- Rear half of the planet carrier in a robot joint; it turns with the output at up to 410 rpm.
- Datum: the joint face, which lies on three posts of the front half. The posts have M3 threads on a 25 mm circle at 0, 120 and 240°.
- Three 4 mm planet pins reach 3.3 mm past that face, 11.75 mm from the axis, at 60, 180 and 300°. Each puts up to 241 N on this half.
- Planet thrust washers, 8 mm across, run against the same face.
- Outside: the output's rear bearing, 35 × 44 × 5 mm, from 0.5 to 5.5 mm behind the datum. Tilt loads it with 415 N.
- Inside: a rotor bearing, 8 × 16 × 5 mm, at the same level.
- The rotor passes close behind, so nothing may stand beyond 6 mm.
- Greased and sealed in. 1,500 needed yearly.

Two bearings at one level, one outside and one inside, make this part a ring 5.5 mm thick. It is turned from 7075-T6, with both seats cut in one chucking so that rotor and output share an axis.

The outer seat is 35.006 mm and the inner one 15.99 mm, light presses for the rings that turn with the carrier. A 0.5 mm collar of 37.6 mm stops the outer bearing's inner ring without touching its still ring; a matching inner shoulder stops the rotor bearing.

The pins centre the part. Their blind holes are 4.04 mm, and retaining compound fills the play. The holes lie in a 0.02 mm position zone, and so do those of the front half, so a pin and its hole can stand 0.01 + 0.01 = 0.02 mm apart. The play allows just that, (4.04 - 4) / 2 = 0.02 mm, so all three pins enter. Holes of 4.02 mm would allow only 0.01 mm, and the pins might not all go in. Chamfers on pin and hole leave 2.8 of the 3.3 mm to bear, so pressure on each is 241 / (4 × 2.8) = 22 MPa. Three M3 screws clamp the ring on the posts, and counterbores 3.2 mm deep hide their 3 mm heads from the rotor.

The part in FreeCAD (millimetres):

```python
"""Rear carrier. It slides on to the planets' pins, which centre it. Origin: middle of the face that lies on the posts"""

import math
import FreeCAD as App
import Part
from FreeCAD import Vector

FLANGE_D = 30
EDGE, LEAD_IN = 0.2, 0.3
SEAT_PRESS, JOURNAL_PRESS = 0.01, 0.006  # M7 and k5; only one ring of each bearing is pressed, so that it keeps its play
PIN_POSITION = 0.02  # the zone for each pin's hole, in both halves of the carrier
DRILL_POINT = 140
FRONT_BEARING, REAR_BEARING = (FLANGE_D, 42, 7), (35, 44, 5)  # 6806, 6707; 14.2 apart, they bear 23 N m of tilt at rest
HUB_BEARING = (8, 16, 5)
NEEDLE_CAGE = (4, 7, 7)
THRUST_WASHER = (4.05, 8, 0.3)
MODULE = 0.5
PLANET_TEETH = 34
RING_TEETH = 81
PLANET_COUNT = 3
PLANET_R, PLANET_FIRST = MODULE * (RING_TEETH - PLANET_TEETH) / 2, 60
PLANET_W = NEEDLE_CAGE[2]
PLANET_PLAY = 0.1
PIN_D, PIN_L, PIN_DEPTH = NEEDLE_CAGE[0], 15.8, 4.8
POST_PCD = 25
CARRIER_COLLAR_D, CARRIER_COLLAR, HUB_SHOULDER_D = 37.6, 0.5, 14.2
CARRIER_HOLE, CARRIER_CBORE_D, CARRIER_CBORE = 3.4, 6, 3.2
LIP_T = 0.5
Z_SEAL = -2.3  # rear face of the output's seal; Z_ levels count from the actuator's mounting face, not from this part's origin
Z_FRONT_BEARING = Z_SEAL - LIP_T - FRONT_BEARING[2]
Z_GEAR_FRONT = Z_FRONT_BEARING
Z_GEAR_REAR = Z_GEAR_FRONT - PLANET_W - PLANET_PLAY - 2 * THRUST_WASHER[2]
REAMER_RUN_OUT = 0.5
REAR_PIN_HOLE = PIN_D + 2 * PIN_POSITION  # its play takes up all that the two halves' patterns can differ by
REAR_PIN_DEPTH = PIN_L - PIN_DEPTH - (Z_GEAR_FRONT - Z_GEAR_REAR)
REAR_JOURNAL = REAR_BEARING[0] + JOURNAL_PRESS
HUB_SEAT = HUB_BEARING[1] - SEAT_PRESS
CARRIER_L = CARRIER_COLLAR + REAR_BEARING[2]


def chamfered(corners):
    """(diameter, z) corners; one with a third number gives the two ends of a chamfer of that size."""
    points = []
    for k, (d, z, *size) in enumerate(corners):
        if not size:
            points.append((d, z))
            continue
        for other in (corners[k - 1], corners[(k + 1) % len(corners)]):
            part = size[0] / math.hypot((other[0] - d) / 2, other[1] - z)
            points.append((d + (other[0] - d) * part, z + (other[1] - z) * part))
    return points


def section(*corners):
    """Half the section of a round piece, to revolve about Z."""
    points = [Vector(d / 2, 0, z) for d, z in chamfered(corners)]
    return Part.Face(Part.makePolygon(points + points[:1]))


def drill_tip(d):
    return d / 2 / math.tan(math.radians(DRILL_POINT / 2))


def blind_hole(d, depth, mouth):
    """A drilled or reamed hole below z = 0, with its chamfer and the drill's point."""
    half = section((0, 0), (mouth, 0), (d, (d - mouth) / 2), (d, -depth), (0, -depth - drill_tip(d)))
    return half.revolve(Vector(0, 0, 0), Vector(0, 0, 1), 360)


def polar(shape, count, first=0):
    """Copies of the shape, evenly spaced about Z."""
    return [shape.rotated(Vector(0, 0, 0), Vector(0, 0, 1), first + k * 360 / count) for k in range(count)]


carrier = section(
    (HUB_SHOULDER_D, 0), (CARRIER_COLLAR_D, 0), (CARRIER_COLLAR_D, -CARRIER_COLLAR), (REAR_JOURNAL, -CARRIER_COLLAR),
    (REAR_JOURNAL, -CARRIER_L, LEAD_IN), (HUB_SEAT, -CARRIER_L, LEAD_IN),
    (HUB_SEAT, -CARRIER_COLLAR), (HUB_SHOULDER_D, -CARRIER_COLLAR)).revolve(Vector(0, 0, 0), Vector(0, 0, 1), 360)

pin_hole = blind_hole(REAR_PIN_HOLE, REAR_PIN_DEPTH + REAMER_RUN_OUT, PIN_D + 2 * EDGE)
for hole in polar(pin_hole.translated(Vector(PLANET_R, 0, 0)), PLANET_COUNT, PLANET_FIRST):
    carrier = carrier.cut(hole)

post = Vector(POST_PCD / 2, 0, -CARRIER_L)
screw_hole = Part.makeCylinder(CARRIER_HOLE / 2, CARRIER_L, post)
counterbore = Part.makeCylinder(CARRIER_CBORE_D / 2, CARRIER_CBORE, post)
for hole in polar(screw_hole, PLANET_COUNT) + polar(counterbore, PLANET_COUNT):
    carrier = carrier.cut(hole)

result = carrier
Part.show(result)
```
